Needed: two a year of the piece that holds a stereo camera off the nose of a beach robot's plastic cover.

- The cover's nose is a flat wall, 3 mm thick. Datum: the camera's middle on that wall.
- Two M4 screws, 22.5 to each side, come from inside the cover into threads 8 deep in the camera's back.
- The camera is 100 x 47 mm and weighs 235 g. The mount should not show beyond it.
- The camera's lead leaves one end, 16 mm above its back. It is 5 mm thick, must not bend tighter than 20 mm, and turns back into a grommet beside the camera that stands 3 mm proud of the wall.
- Sun, rain and salt spray; bumps of 3 g, or 7 N.

The lead decides the thickness. With the camera flat on the wall, its lead would leave only 16 mm out, and could not turn into the grommet on a 20 mm radius. A block 16 mm thick puts the lead 32 mm out, which leaves room for the bend and the grommet's rim.

The block is 70 x 32 mm, so it stays hidden behind the camera but still reaches 12.5 mm past each screw. Two 4.5 mm holes let the M4 screws pass straight through to the camera. The block is only squeezed, and 7 N of shock is nothing to it.

It sits in full sun, so it is printed in ASA, which weathers well. It lies flat on the printer's bed and needs no supports. The upright corners are rounded to 5 mm.

The part in build123d (millimetres):

```python
"""Camera mount."""

from build123d import *

CAMERA_SCREWS = (-22.5, 22.5)
MOUNT_T = 16
Z = Vector(0, 0, 1)
CUT = Mode.SUBTRACT
ON_BASE = (Align.CENTER, Align.CENTER, Align.MIN)


def block(x0, x1, y0, y1, z0, z1, r=0, along=Axis.Z, mode=Mode.ADD):
    """A box between these limits, with its edges along one axis rounded."""
    box = Solid.make_box(abs(x1 - x0), abs(y1 - y0), abs(z1 - z0), Plane((min(x0, x1), min(y0, y1), min(z0, z1))))
    add(box.fillet(r, box.edges().filter_by(along)) if r else box, mode=mode)


def rod(d, start, way, length, mode=Mode.ADD):
    with Locations(Plane(start, z_dir=way)):
        Cylinder(d / 2, length, align=ON_BASE, mode=mode)


def hole(d, start, way, depth):
    rod(d, start, way, depth, CUT)


with BuildPart() as mount:
    block(-35, 35, -16, 16, 0, MOUNT_T, 5)
    for x in CAMERA_SCREWS:
        hole(4.5, (x, 0, 0), Z, MOUNT_T)

result = mount.part
```
